Each rotor of a small quadcopter is driven through a right angle, and we need the large gear: 800,000 a year, four per aircraft.

Datum: the shoulder of the vertical rotor shaft, in mm. Below it the shaft is 1.5 in diameter, knurled and 3.88 long. The nylon pinion has 9 teeth, module 0.3, 20° pressure angle, profile shift 0.35, tip diameter 3.4 and root diameter 2.1. Its axis crosses the shaft's 1.88 below the shoulder, and its full teeth lie 5.2 to 7.0 from the shaft's axis. The ratio is 40 : 9.

Just 0.02 above the shoulder is the lower bush's flange, 4.5 in diameter and 0.5 thick, in a boss of 5.2. At rest the shaft can drop by 0.1. The housing round the gear has a bore of 13.5. The rotor turns at 8,500 rpm with up to 4.9 mN·m and pulls upward with 0.4 N. That pull must end on the bush. There is no grease renewal.

Forty teeth above the pinion, facing down, let the tooth force push the gear upward, the same way as the lift. Both then press its hub on the bush flange, and the mesh keeps its depth.

Acetal runs quietly on a nylon pinion with little grease, and moulding gives the teeth at no extra cost. The tooth load is 4.9 / 6.1 = 0.8 N.

The teeth reach from 5.7 to 6.5 mm radius. Further in they would be useless: the pinion's base radius of 1.27 mm, times 40 / 9, is 5.64 mm, and no involute contact exists inside that. Outside, the rim at 6.55 mm keeps 0.2 mm from the housing. The flanks steepen toward the inner end, as the pinion's shape demands. Tips and roots clear the pinion by 0.15 mm, and still by at least 0.05 mm when the gear sinks at rest.

The back is dished to 5.7 mm diameter, so that the gear passes round the bush's boss. The hub is as long as the knurl and grips most of it, with a 1.44 mm bore.

CAD program (FreeCAD, mm):

```python
"""Crown gear. Module 0.3, 40 teeth, facing down. Its back is dished round the lower bush, and it is pressed on up to the shaft's shoulder, which lies at z = -3.12."""

import math
import FreeCAD as App
import Part
from FreeCAD import Vector

THIN = 1.0
MOTOR_Z = -5
MODULE, PRESSURE_ANGLE, PINION_TEETH, CROWN_TEETH, SHIFT, BACKLASH = 0.3, 20, 9, 40, 0.35, 0.1
CROWN_FACE, CROWN_TIP, CROWN_ROOT, CROWN_BACK, CROWN_HUB, CROWN_FOOT = (5.7, 6.5), -3.8, -3.15, -2.25, 3.4, -7
BUSH_FLANGE = 4.5
BUSH_T = 0.5
BOSS_Z = (-2.6, 1.2)
OIL_FILM = 0.02
SHAFT_END = 1.5
SHAFT_STEP = BOSS_Z[0] - BUSH_T - OIL_FILM
RATIO = CROWN_TEETH / PINION_TEETH


def slope(degrees):
    return math.tan(math.radians(degrees))


PINION_BASE = MODULE * PINION_TEETH / 2 * math.cos(math.radians(PRESSURE_ANGLE))


def turned(profile):
    """A round piece from its half section (r, z)."""
    points = [Vector(r, 0, z) for r, z in profile]
    face = Part.Face(Part.makePolygon(points + points[:1]))
    return face.revolve(Vector(0, 0, 0), Vector(0, 0, 1), 360)


def involute(angle):
    return math.tan(angle) - angle


def tooth_half_angle(r):
    """Half the angle that a pinion tooth takes up at that radius."""
    thick = MODULE * (math.pi / 2 + 2 * SHIFT * slope(PRESSURE_ANGLE)) - BACKLASH / 2
    return math.degrees(thick / (MODULE * PINION_TEETH) + involute(math.radians(PRESSURE_ANGLE)) - involute(math.acos(min(PINION_BASE / r, 1))))


def crown_tooth_section(r):
    """A crown tooth at that radius is a rack tooth that fills the pinion's gap."""
    rolling = r / RATIO
    flank = math.tan(math.acos(PINION_BASE / rolling))
    half = rolling * math.radians(180 / PINION_TEETH - tooth_half_angle(rolling)) - BACKLASH / 2
    foot, tip = [(half + (z - MOTOR_Z - rolling) * flank, z) for z in (CROWN_ROOT, CROWN_TIP)]
    points = [Vector(r, y, z) for y, z in [(-foot[0], foot[1]), foot, tip, (-tip[0], tip[1])]]
    return Part.makePolygon(points + points[:1])


tooth = Part.makeLoft([crown_tooth_section(r) for r in CROWN_FACE], True, True)
rim, hub, dish, bore = CROWN_FACE[1] + 0.05, CROWN_HUB / 2, BUSH_FLANGE / 2 + 0.6, (SHAFT_END - 0.06) / 2
gear = turned([(bore, CROWN_FOOT), (hub - 0.05, CROWN_FOOT), (hub, SHAFT_STEP - THIN), (dish - 0.2, SHAFT_STEP - THIN), (dish + 0.9, CROWN_ROOT), (rim, CROWN_ROOT), (rim, CROWN_BACK),
               (dish, CROWN_BACK), (dish, SHAFT_STEP + 0.3), (dish - 0.3, SHAFT_STEP), (bore + 0.08, SHAFT_STEP), (bore, SHAFT_STEP - 0.15)])
teeth = [tooth.rotated(Vector(0, 0, 0), Vector(0, 0, 1), k * 360 / CROWN_TEETH) for k in range(CROWN_TEETH)]

result = gear.multiFuse(teeth)
Part.show(result)
```
